This wall crosses the rear of a pallet shuttle's welded frame. It carries the shaft that lowers the aisle wheels, and that shaft's motor. x runs from the frame's middle, z from the aisle rail.

- Side plates 776 mm apart; floor at z = 26, screwed on from below with M4 at x = ±305, -110, 60 and 232; deck at z = 141. The deck's beams end 3 mm short of the wall, with undersides at z = 134 from x = ±305 and z = 117 from x = ±368.5.
- Ribs 8 mm thick tie the wall to the cross member behind at x = -206 and 228.
- Blocks 15 mm thick with tongues 30 high, and M8 screws 35 above and below z = 84: x = ±166.5, -95.5, -47.5. At x = -113.5, screws only.
- Passing through: chain at x = -138, 23 wide, z 39 to 129; gear, x -84 to -59, z 42 to 126; gearbox, x -40 to 60, z 57 to 111.
- Sensors: M8 at (-186, 84), M12 at (92, 125).
- Cables at (124, 120), (±355, 119) and on the floor at x = ±360.
- A driver must reach screws behind at x = -35.5, z = 40 and 110.
- Rollers 35.5 mm outside the outer blocks' bearings carry 4.5 kN each, half more when braking.

The wall holds heavy blocks, yet a chain, a gear and a gearbox all pass through it. A flat plate does this with cut-outs alone, so it is laser cut from 8 mm S355 and welded between the side plates. The shaft lies 40 mm off the plate's middle, so each roller's 4.5 kN twists the wall with 180 N m. The plate alone would give way by over a degree, so the two ribs must be welded on as well.

Each tongue gets a seat 0.3 mm larger than itself, which locates the block while 9 mm holes take its M8 screws. The seats at x = -95.5 and -47.5 would each leave a strip under 2 mm wide beside the gear's window, so one slot joins all three. The seat at -47.5 runs into the gearbox's window too. Its tongue therefore fixes only the height of its block: along x the screws' holes leave up to 0.5 mm either way. The tongue at -95.5 keeps the side of its seat away from the gear, which stops it after 0.15 mm, but toward the gear its block can shift 0.5 mm as well. So both blocks are set to their places before the screws are tightened.

The chain's window is 33 mm wide, which passes a connecting link. It leaves only 11 mm of plate below and 9 above, so bars must be welded along those edges.

The gearbox nests in a 119 x 60 mm window. Before the gearbox goes in, the upper screw behind is reached through that window too, and the lower one through a 12 mm hole; afterwards it hides both. The floor's M4 threads go 10 mm up into the bottom edge.

The part in build123d (millimetres):

```python
"""Rear end wall, drawn lying flat: the sketch's y is the height above the aisle rail, which the brief and the names below call z. The plate's thickness is centred on the sketch."""

from build123d import *

SIDES = ENDS = (-1, 1)
METRIC = {3: (0.5, 3.4, 5.5, 2.5), 4: (0.7, 4.5, 7, 3), 5: (0.8, 5.5, 8.5, 4), 6: (1, 6.6, 10, 5), 8: (1.25, 9, 13, 6), 12: (1.75, 13.5, 18, 10)}
TENON_PLAY = 0.3
BASE_Z = 26
SIDE_X = 398
SIDE_T = 10
INNER_X = SIDE_X - SIDE_T
WALL_T, WALL_TOP, WALL_STEPS = 8, 140, ((295, 131), (365.5, 112))
FLOOR_SCREW_X = (-305, -110, 60, 232, 305)
FLOOR_TAP = 10
MOUSE_HOLE = (18, 14)
FLOOR_LANE_X = 360
TOP_LANE = (355, 119)
GROMMET_HOLE = 18
SMALL_GROMMET_HOLE = 13
GROMMET_Z = 120
AISLE_LANE_X = 124
ACCESS_D = 12
AXLE_Z = 75
CAM_GEAR_W = 25
CAM_GEAR_X = -59
CAM_PINION_HUB = (45, 22)
GEAR_ROOM = 2  # beside a gear in its window
CAM_Z = 84
BLOCK_T = 15
BLOCK_SCREW = 35
TENON = (6.5, 30)
MIDDLE_BLOCK_X = -95.5
MOTOR_PLATE_X = -47.5
CHANNEL_PLATE_X = -35.5
MOTOR_FACE_X = MOTOR_PLATE_X + BLOCK_T / 2
PINION_PLATE_X = CAM_GEAR_X - CAM_GEAR_W - CAM_PINION_HUB[1] - BLOCK_T / 2
GEARBOX_WINDOW = (119, 60)
LIFT_CRANK_X = 315
CHANGE_CRANK_X = 144
CRANK_HUB_L = 30
LIFT_BLOCK_X, CHANGE_BLOCK_X = (x + CRANK_HUB_L - BLOCK_T / 2 for x in (LIFT_CRANK_X, CHANGE_CRANK_X))
CHANGE_SENSOR_X = -186
CAM_SENSOR_D = 8
CHANNEL_CHAIN_X, LIFT_CHAIN_X, CHANGE_CHAIN_X, CHAIN_WINDOWS = -232, -178.5, -138, (28, 41, 33)  # the windows pass a connecting link on either side
PALLET_THREAD = 12
LOAD_SENSOR_AT = (92, 449.5, 125)  # x, y and z of the M12 sensor, which looks straight up between deck and housing
TOP = (Align.CENTER, Align.CENTER, Align.MAX)


def around(centres, offsets):
    return [(x + u, y + v) for x, y in centres for u, v in offsets]


def both(points):
    """A symmetric outline from its +x half."""
    return [*points, *((-x, y) for x, y in reversed(points))]


def clear(d):
    return METRIC[d][1]


def holes(d, points):
    with Locations(*points):
        Circle(d / 2, mode=Mode.SUBTRACT)


def windows(width, height, points, r=0):
    with Locations(*points):
        RectangleRounded(width, height, r, mode=Mode.SUBTRACT) if r else Rectangle(width, height, mode=Mode.SUBTRACT)


def round_off(sketch, points, r):
    fillet([sketch.vertices().sort_by_distance((*p, 0))[0] for p in points], r)


def drilled(d, depth, face, points):
    with Locations(face), Locations(*points):
        Cylinder(d / 2, depth, align=TOP, mode=Mode.SUBTRACT)


def tapped(d, depth, face, points, pitch=None):
    """Blind threads; the drill goes two pitches deeper."""
    pitch = pitch or METRIC[d][0]
    drilled(d, depth, face, points)
    drilled(d - pitch, depth + 2 * pitch, face, points)


FOOT_BOLTS, LOAD_LANE = [(0, -BLOCK_SCREW), (0, BLOCK_SCREW)], LOAD_SENSOR_AT[::2]
LOOP_Z = (CAM_Z - 44, CAM_Z + 44)
WIDE_LOOP_Z = (CAM_Z - 47, CAM_Z + 47)
CAM_GEAR_SPAN = (CAM_GEAR_X - CAM_GEAR_W - GEAR_ROOM, CAM_GEAR_X + GEAR_ROOM)
CHANNEL_SPAN, LIFT_SPAN, CHANGE_SPAN = ((x - width / 2, x + width / 2) for x, width in zip((CHANNEL_CHAIN_X, LIFT_CHAIN_X, CHANGE_CHAIN_X), CHAIN_WINDOWS))
CHANNEL_ACCESS = (CHANNEL_PLATE_X, AXLE_Z - BLOCK_SCREW)
TENON_Z = tuple(CAM_Z + s * (TENON[1] + TENON_PLAY) / 2 for s in SIDES)


def wall(seats, openings, slots, mouse_holes, *drills):
    """A plate across the frame. seats: where tenons go in; openings: spans in x and z for gears and chains; slots: spans in x that join tenons' seats to an opening; mouse holes: x and width; drills: a diameter and its places."""
    (x1, z1), (x2, z2) = WALL_STEPS
    with BuildPart() as plate:
        with BuildSketch() as outline:
            Polygon(*both([(INNER_X, BASE_Z), (INNER_X, z2), (x2, z2), (x2, z1), (x1, z1), (x1, WALL_TOP)]), align=None)
            round_off(outline, [(s * x2, z2) for s in SIDES], 4)
            windows(BLOCK_T + TENON_PLAY, TENON[1] + TENON_PLAY, seats)
            holes(clear(8), around([*seats, (PINION_PLATE_X, CAM_Z)], FOOT_BOLTS))
            for ((left, right), (bottom, top)), r in [*((spans, 4) for spans in openings), *(((span, TENON_Z), 0) for span in slots)]:
                windows(right - left, top - bottom, [((left + right) / 2, (bottom + top) / 2)], r)
            for d, points in [(SMALL_GROMMET_HOLE, both([TOP_LANE])), *drills]:
                holes(d, points)
            for x, width in [*both([(FLOOR_LANE_X, MOUSE_HOLE[0])]), *mouse_holes]:
                windows(width, 2 * MOUSE_HOLE[1], [(x, BASE_Z)], 6)
        extrude(amount=WALL_T / 2, both=True)
        tapped(4, FLOOR_TAP, Plane.XZ.offset(-BASE_Z), [(x, 0) for x in FLOOR_SCREW_X])
    return plate.part


def end_wall(openings, slots, *drills):
    (length, height), start = GEARBOX_WINDOW, MOTOR_FACE_X - 1
    return wall([(x, CAM_Z) for x in (-CHANGE_BLOCK_X, CHANGE_BLOCK_X, MIDDLE_BLOCK_X, MOTOR_PLATE_X)], [(CHANGE_SPAN, WIDE_LOOP_Z), ((start, start + length), (CAM_Z - height / 2, CAM_Z + height / 2)), *openings],
                slots, [], (GROMMET_HOLE, [(AISLE_LANE_X, GROMMET_Z)]), (CAM_SENSOR_D, [(CHANGE_SENSOR_X, CAM_Z)]), (PALLET_THREAD, [LOAD_LANE]), *drills)


result = end_wall([(CAM_GEAR_SPAN, LOOP_Z)], [(MIDDLE_BLOCK_X, MOTOR_PLATE_X)], (ACCESS_D, [CHANNEL_ACCESS]))
```
